This piece joins a robot's drive wheel and its motor to the chassis plate. Datum: the plate's outer face, z = 0, plus toward the motor.
- Plate: 53.5 mm opening; seven M4 screws at 45 degree steps on a 62 mm circle, bottom place empty, reaching to z = -5.
- Wheel spindle: end face at z = -5, 27 mm bore, six M4 threads on a 36 mm circle from 0 degrees, 3 mm dowel at 90 degrees on the same circle, reaching z = 1.
- Motor housing: 49 mm bore, 53 mm outside, ends at z = 0; four M2.5 tie screws on a 44 mm circle from 45 degrees, reaching z = -2.5.
- Two 2.2 mm stator pegs, 22 mm from the axis at 15 and 195 degrees, reaching z = -1.5.
- Rotor bearing 8 x 22 x 7, from z = -8.5 to -1.5, pushed toward -z by 20 N.

The wheel tips it with up to 32 N m. Dry, indoors. We need 1,500 a year.

Everything coaxial in the unit meets here, so I turn it from 6061-T6 and cut mounting face, housing spigot and bearing seat in one chucking.

The disc is 69.2 x 5 mm. That gives the chassis screws their full 5 mm of thread. At 32 N m the worst of the seven pulls about 2 × 32 / (7 × 0.031) = 295 N, which is little for M4. A flat 28.5 mm from the axis takes the empty eighth place.

A 48.97 mm spigot, 2.5 mm high, centres the housing. A 26.97 mm pilot, 5.5 mm long, centres the spindle and holds the bearing inside it. The lip under the bearing is bored to 19 mm, so it touches only the outer ring.

The spindle screws sink into counterbores 4.2 mm deep, below the spigot's face, with 3.3 mm of metal left under their heads. The peg holes are 2.4 mm and end at z = -2, so the pegs never bottom.

CAD program (CadQuery, mm):

```python
"""Flange."""

import math
import cadquery as cq

EDGE, LEAD = 0.3, 0.5                       # broken edge, lead-in chamfer
SLIP = 0.03
CLEARANCE = {2: 2.4, 2.5: 2.9, 3: 3.4, 4: 4.5, 5: 5.5}      # ISO 273 medium
FIRST = 90
SPINDLE_PCD, SPINDLE_SCREWS, SPINDLE_SCREW, SPINDLE_CBORE = 36, 6, 4, (8, 4.2)
DOWEL_D = 3
FLANGE_D, FLANGE_T, FLAT = 69.2, 5, 28.5
MOUNT_PCD, MOUNT_HOLES, MOUNT_STEP, MOUNT_SCREW = 62, 7, 45, 4
PILOT_D, PILOT_L, SPIGOT_L, FRONT_LIP, FRONT_LIP_D = 27, 5.5, 2.5, 2, 19
HOUSING_BORE = 49
TIE_PCD, TIES, TIE_FIRST, TIE_SCREW = 44, 4, 45, 2.5
FRONT_BEARING = (8, 22, 7)
STATOR_TURN = 15
PEG_R = 22
GUIDE_HOLE = 2.4
GUIDE_DEPTH = 4.5
FRONT_BEARING_AT = -FLANGE_T - PILOT_L + FRONT_LIP


def polar(radius, angle):
    return radius * math.cos(math.radians(angle)), radius * math.sin(math.radians(angle))


def circle_of(radius, count, first=0, step=None):
    return [polar(radius, first + k * (step or 360 / count)) for k in range(count)]


SPINDLE_HOLES = circle_of(SPINDLE_PCD / 2, SPINDLE_SCREWS)
DOWEL_HOLES = [polar(SPINDLE_PCD / 2, FIRST)]
CHASSIS_HOLES = circle_of(MOUNT_PCD / 2, MOUNT_HOLES, -MOUNT_STEP, MOUNT_STEP)
TIE_HOLES = circle_of(TIE_PCD / 2, TIES, TIE_FIRST)
GUIDE_HOLES = circle_of(PEG_R, 2, STATOR_TURN)


def half_section(*corners):
    """The section of a turned piece, from (diameter, z) corners."""
    return cq.Workplane("XZ").polyline([(d / 2, z) for d, z in corners]).close()


nose, seat, pilot, spigot = -FLANGE_T - PILOT_L, FRONT_BEARING[1], PILOT_D - SLIP, HOUSING_BORE - SLIP

flange = half_section(
    (FRONT_LIP_D, nose),
    (pilot - 2 * LEAD, nose), (pilot, nose + LEAD),
    (pilot, -FLANGE_T),
    (FLANGE_D - 2 * EDGE, -FLANGE_T), (FLANGE_D, -FLANGE_T + EDGE),
    (FLANGE_D, -EDGE), (FLANGE_D - 2 * EDGE, 0),
    (spigot, 0),
    (spigot, SPIGOT_L - LEAD), (spigot - 2 * LEAD, SPIGOT_L),
    (seat + 2 * LEAD, SPIGOT_L), (seat, SPIGOT_L - LEAD),
    (seat, FRONT_BEARING_AT),
    (FRONT_LIP_D, FRONT_BEARING_AT),
).revolve(360, (0, 0), (0, 1))

below_flat = (
    cq.Workplane("XY")
    .box(FLANGE_D, FLANGE_D, FLANGE_T, centered=(True, False, False))
    .translate((0, -FLAT - FLANGE_D, -FLANGE_T))
)
flange = flange.cut(below_flat)

flange = (
    flange.copyWorkplane(cq.Workplane("XY"))
    .pushPoints(CHASSIS_HOLES)
    .cskHole(MOUNT_SCREW, MOUNT_SCREW + 2 * EDGE, 90)
)
flange = (
    flange.copyWorkplane(cq.Workplane("XY", origin=(0, 0, SPIGOT_L)))
    .pushPoints(GUIDE_HOLES)
    .cskHole(GUIDE_HOLE, GUIDE_HOLE + 2 * EDGE, 90, depth=GUIDE_DEPTH)
    .pushPoints(TIE_HOLES)
    .hole(TIE_SCREW)
    .pushPoints(DOWEL_HOLES)
    .hole(DOWEL_D + SLIP)
    .pushPoints(SPINDLE_HOLES)
    .cboreHole(CLEARANCE[SPINDLE_SCREW], SPINDLE_CBORE[0], SPINDLE_CBORE[1])
)

result = flange
```
